- Job: joins an end wall of a small rover's hull to the floor or to the lid, along the inside corner between them.
- Datum: the middle of that corner's length.
- End wall: 2 mm sheet with M3 screw holes at 55 and 115 mm to each side, 5 mm from the floor's or lid's inner face.
- Floor (2 mm) or lid (3 mm): M3 screw holes at 85 mm to each side, 5 mm from the wall's inner face.
- Ends: two lengthwise bars leave 264 mm between them.
- The lid comes off for service. Its rail then slides down along the inside of the end wall, by hand and partly out of sight.
- Load: about 30 N on the wall's four screws when the rover is lifted by its top.
- Twelve a year, used at both ends, high and low.

Neither plate is thick enough to take an M3 screw in its edge. The corner needs a solid strip that takes screws from two directions. Both hole rows lie 5 mm from the corner, so 10 mm square 6061 bar puts every thread in the middle of its section.

It is sawn to 263.5 mm, which leaves 0.25 mm at each end. All six holes are tapped right through, so there is no depth to watch, and an M3 x 8 screw finds 5 mm of thread behind the lid or 6 mm behind the wall. The two directions are 30 mm apart along the bar and never meet. At 30 N, each wall screw carries under 10 N.

The two long edges away from the lid are bevelled by 1.5 mm. They lead the rail in behind the wall's top edge. With both edges bevelled, the rail can go in either way round.

The part in FreeCAD (millimetres):

```python
"""Cross rail, drawn as it lies under the lid, z up. The origin is the middle of the bar, 5 mm from the inner faces of lid and end wall."""

import FreeCAD as App
import Part
from FreeCAD import Vector

UP = Vector(0, 0, 1)
FRONT = Vector(1, 0, 0)
BOTH = (-1, 1)
M3 = 3
HALF_W = 145
THICK = 3
IN_W = HALF_W - THICK
BAR = 10
RAIL_BEVEL = 1.5  # leads the top into the hull
SEAM = 0.25  # left at each end of a plate or bar that lies between two others
SPAN = IN_W - BAR
TONGUE_SCREW_Y, END_SCREW_Y, CROSS_SCREW_Y = 55, 115, 85
END_SCREWS_Y = [-END_SCREW_Y, -TONGUE_SCREW_Y, TONGUE_SCREW_Y, END_SCREW_Y]


def through(shape, d, points, normal=UP):
    """The bar with holes from the points on its face, right through against the normal."""
    return shape.cut([Part.makeCylinder(d / 2, BAR + 2, Vector(*p) + normal, -normal) for p in points])


length = 2 * (SPAN - SEAM)
rail = Part.makeBox(BAR, length, BAR, Vector(-BAR / 2, -length / 2, -BAR / 2))
bevelled = [e for e in rail.Edges if e.Length > BAR + 1 and e.CenterOfMass.z < 0]
rail = rail.makeChamfer(RAIL_BEVEL, bevelled)
rail = through(rail, M3, [(BAR / 2, y, 0) for y in END_SCREWS_Y], FRONT)
rail = through(rail, M3, [(0, s * CROSS_SCREW_Y, BAR / 2) for s in BOTH])

result = rail
Part.show(result)
```
